A toy robot's chest swings over its head to become the tail of a car, and this piece carries it between two parallel axes 9 mm apart. Sizes are from the first axis and the centre plane. The torso, 14.6 mm wide, clamps a 4 mm round on the first axis. On the second axis, two clips of the chest take 3.2 mm pins, at 19.9 to 21.9 mm on each side. The piece turns 125.5 degrees. In the robot the second axis leans 24 degrees back from upright, and the torso's rear wall, 6 mm behind the first axis, is there as a stop; in the car, two pads in the torso's front, 4 to 6 mm from the centre, are the other stop. In the car, 3.2 mm round ends on the first axis rest on supports 22.6 to 23.8 mm out, and one of them may carry 16 N. We need 100,000 a year.

The bending case settles the shaft. An end may carry 16 N about 16 mm outside the torso's wall, so a 4 mm round sees 256 / 6.3 = 41 MPa. ABS yields at about 42, so there is no margin, and this case must be tested.

I mould shaft, two crank arms and four pins as one piece. Every axis lies in one plane, so the mould parts through all of them and opens without slides. Without draft, the flat faces of arms and fingers and the ends of the webs would drag in the steel, the fingers most, as they stand 4.45 mm proud of the shaft. So these faces lean in by 0.6 degrees from the parting plane, which takes 0.07 mm off each side of a finger at its tip and 0.02 mm off each side of an arm at its edges. The flat ends of the pins need no draft, as the plastic shrinks away from the steel there. The arms are 2.2 mm thick, from 17.5 to 19.7 mm, which leaves 0.2 mm beside the clips. A web 1.4 mm thick with a bead along its edge stiffens the shaft between torso and arm.

Two short fingers stand square to the arms, 4.3 to 5.6 mm from the centre. With their rounded tips 6.45 mm from the axis, they meet the rear wall when the arms lean back 24 degrees. At the other end of the turn their flanks land on the two pads. The pins end in 0.3 mm chamfers.

CAD program (OpenSCAD, mm):

```openscad
// Chest link. A shaft with two crank arms, which lifts the chest over the folded arms. Its axis is x, and its arms point up.

$fn = 96;

SLIGHT = 0.6;  // draft on bores, ribs and running faces
GAP = 0.2;  // between panels and beside running faces
PLAY = 0.1;  // round a spigot or journal
LEAD_IN = 0.3;  // chamfer of pins and bores
CLEAR = 60;  // a cut that goes right through
SHAFT_D = 4;  // the chest link's shaft
PIN_D = 3.2;  // its ends and pins
CRANK_LENGTH = 9;
TOWER = 7.3;
CRANK_ARM = [17.5, 19.7];  // x of an arm's faces
CRANK_ENDS = [24, 22.4];  // x of the ends of shaft and pins
CRANK_BOSS_R = SHAFT_D / 2;

// a web stiffens each arm: its height, thickness, and the bead along it
height = 4.2;
thickness = 1.4;
bead = 2.2;

// square to the arms, a finger stops the link: x of its faces, length, tip radius
faces = [4.3, 5.6];
length = 5.55;
tip = 0.9;

inner = CRANK_ARM[0];
outer = CRANK_ARM[1];

// An outline round two circles, each a centre and a radius.
module belt(a, ra, b, rb) {
    hull() {
        translate(a) circle(ra);
        translate(b) circle(rb);
    }
}

// Extrudes a YZ outline along x, centred on the origin.
module along_x(size) {
    rotate([90, 0, 90]) linear_extrude(size, center = true) children();
}

// A pad along x between two faces, which have draft along y, both ways from the parting at y = 0.
module eye(faces) {
    reach = 8;
    lean = reach * tan(SLIGHT);
    intersection() {
        along_x(CLEAR) children();
        linear_extrude(2 * CLEAR, center = true)
            polygon([
                [faces[0], 0],
                [faces[0] + lean, -reach],
                [faces[1] - lean, -reach],
                [faces[1], 0],
                [faces[1] - lean, reach],
                [faces[0] + lean, reach]
            ]);
    }
}

// A pin along x with a chamfered end.
module pin(end) {
    rotate([0, 90, 0]) rotate_extrude()
        polygon([
            [0, outer - GAP],
            [PIN_D / 2, outer - GAP],
            [PIN_D / 2, end - LEAD_IN],
            [PIN_D / 2 - LEAD_IN, end],
            [0, end]
        ]);
}

// The mould parts on y = 0. Shaft, webs and pins run a little way into the arms, whose faces lean in
union() {
    along_x(2 * (inner + GAP)) circle(SHAFT_D / 2);
    for (side = [0, 1]) mirror([side, 0, 0]) {
        eye(CRANK_ARM) belt([0, 0], CRANK_BOSS_R, [0, CRANK_LENGTH], CRANK_BOSS_R);
        eye([TOWER + 2 * GAP, inner + GAP]) {
            translate([-thickness / 2, 0]) square([thickness, height]);
            translate([0, height]) circle(bead / 2);
        }
        eye(faces) belt([0, 0], SHAFT_D / 2 - PLAY, [length, 0], tip);
        for (i = [0, 1]) translate([0, 0, i * CRANK_LENGTH]) pin(CRANK_ENDS[i]);
    }
}
```
